In a small robot arm, this pad cushions the elbow joint's end stop if the control fails. A steel dog, 9 mm wide and 12 mm long, travels on a circle of 42 mm radius in a groove 16 mm wide and 12.5 mm deep. At each end the groove narrows to a socket 10 mm wide with a round end, whose centre lies 12 mm along the circle behind the dog's face at first touch. The wide part ends in a round of 8 mm radius, which meets the socket's sides 0.5 mm before that centre. The pad must stay in that socket and take about 12 J from the dog, at either end of the travel, without letting the dog reach the metal. It works indoors at room temperature, and 400 are needed a year.

The pad has to give a long way in a short space, then recover. I mill it from polyurethane plate of 60 Shore D; at 400 a year a mould isn't worth its cost.

It follows the 42 mm circle, is 9.9 mm wide and 12 mm thick, and has a flat face for the dog. The round tail fills the socket with 0.05 mm a side for glue. About 11.5 mm stands free.

Polyurethane keeps its volume, so it needs room to bulge. The pad's section is 9.9 x 12 = 119 mm² and the groove's 16 x 12.5 = 200 mm². The groove's round end takes some of that room: from the dog to the socket it covers 173 mm², and holds 173 x 12.5 = 2160 mm³. The free part of the pad has 119 x 11.5 = 1370 mm³. So it can shorten by (2160 - 1370) / 200 = 4.0 mm, about a third, before it fills the groove ahead of the dog. Taking 12 J over that way means a mean force of 12 / 0.004 = 3.0 kN. The peak is higher and is to be tested.

Both flat sides are alike, so the same pad turned over serves the other end.

The model, in CadQuery:

```python
"""J3 stop pad."""

import math
import cadquery as cq

BOND = 0.05
PCD = 84  # J3
STOP_PAD = 12
PAD, DOG, FREE = 10, 12, 12


def pad_reach(dog, free):
    """From the middle of the dog to that of a pad's round tail."""
    return dog / 2 + free


def polar(r, angle):
    """The point at a radius and an angle in radians."""
    return r * math.cos(angle), r * math.sin(angle)


r = PCD / 2
half_width = PAD / 2 - BOND
inner, outer = r - half_width, r + half_width
side = DOG / 2  # the pad's flat lies on the side of the dog
end = pad_reach(DOG, FREE) / r
tail_x, tail_y = polar(r, end)
tail_tip = (tail_x - half_width * math.sin(end), tail_y + half_width * math.cos(end))
inner_corner = (math.sqrt(inner**2 - side**2), side)
outer_corner = (math.sqrt(outer**2 - side**2), side)

result = (
    cq.Workplane("XY")
    .moveTo(*inner_corner)
    .lineTo(*outer_corner)
    .threePointArc(polar(outer, end / 2), polar(outer, end))
    .threePointArc(tail_tip, polar(inner, end))
    .threePointArc(polar(inner, end / 2), inner_corner)
    .close()
    .extrude(STOP_PAD / 2, both=True)
)
```
